A robot's dust bin has a lid that opens for emptying, and the joint has to be airtight under suction of up to 5,000 Pa.

Datum is the middle of the bin's rim. The rim is a flat rectangle, 67.3 by 168.8 mm outside, with corners of 5.4 mm radius and a wall of 1.8 mm. The shut lid is flat and lies 0.7 mm above it, with the same outline. Ribs under the lid begin 5.2 mm in from both long edges. Near the middle of one short edge, the clasp's window takes a notch out of the lid, 8 mm long and reaching 0.9 mm in from the outline. The clasp there, and the hinge's ears at the other short edge, hang down about 1 mm outside the outline. Suction pulls the lid toward the rim.

The lid is opened about once a week, and both halves get rinsed. Fine dust and hair lie on the rim when it shuts. 100,000 a year.

Dust on the rim rules out a hard contact, so the seal has to close over grains with little force. Soft foam does that, but its cells must be closed: open ones would let air through and soak up the rinsing water. A sheet of 1 mm in the 0.7 mm gap is squeezed by 30%.

The ring follows the rim's outline and is 3.1 mm wide. The wall needs only 1.8 mm; the other 1.3 mm lies inside it, so if the lid shuts a little to one side, the seal still covers the rim on that side. On the opposite side the contact narrows by the shift: 0.3 mm leaves 1.5 mm. At the clasp's notch the lid presses only 0.9 mm of seal on the wall, and 0.6 mm after such a shift, so a leak would show there first. The ring also stays about 2 mm clear of the lid's ribs.

It is cut in one piece from sheet, since a strip laid round the corners would have a joint that leaks. I glue it to the lid, not to the rim, so that dust tipped out of the bin slides over bare plastic.

The model, in build123d:

```python
"""Lid gasket. The middle of the rim lies at x = -24.25, y = 0; z = 0 is the face that meets the rim, and z points up to the lid."""

from functools import cache
from build123d import *

BAY_X = (-60.0, 10.0)
BAY_Y = 85.0


def plate(x, y, r=0.0, grow=0.0):
    """A rectangle over two spans, with round corners."""
    w, h, r = abs(x[1] - x[0]) + 2 * grow, abs(y[1] - y[0]) + 2 * grow, r and r + grow
    with BuildSketch() as sketch:
        with Locations((sum(x) / 2, sum(y) / 2)):
            RectangleRounded(w, h, r) if r > 0 else Rectangle(w, h)
    return sketch.face()


BIN_PLAY = 0.5
SEAL_GAP = 2.0


def bin_outline(grow=0.0):
    return plate((BAY_X[0] + SEAL_GAP - BIN_PLAY, BAY_X[1]), (-BAY_Y, BAY_Y), 6, grow - BIN_PLAY - 0.08)


def gasket(outside, windows, thickness):
    with BuildPart() as part:
        with BuildSketch():
            add(outside)
            add(windows, mode=Mode.SUBTRACT)
        extrude(amount=thickness)
    return part.part


@cache
def make_lid_gasket():
    return gasket(bin_outline(), [bin_outline(-3.1)], 1)


result = make_lid_gasket()
```
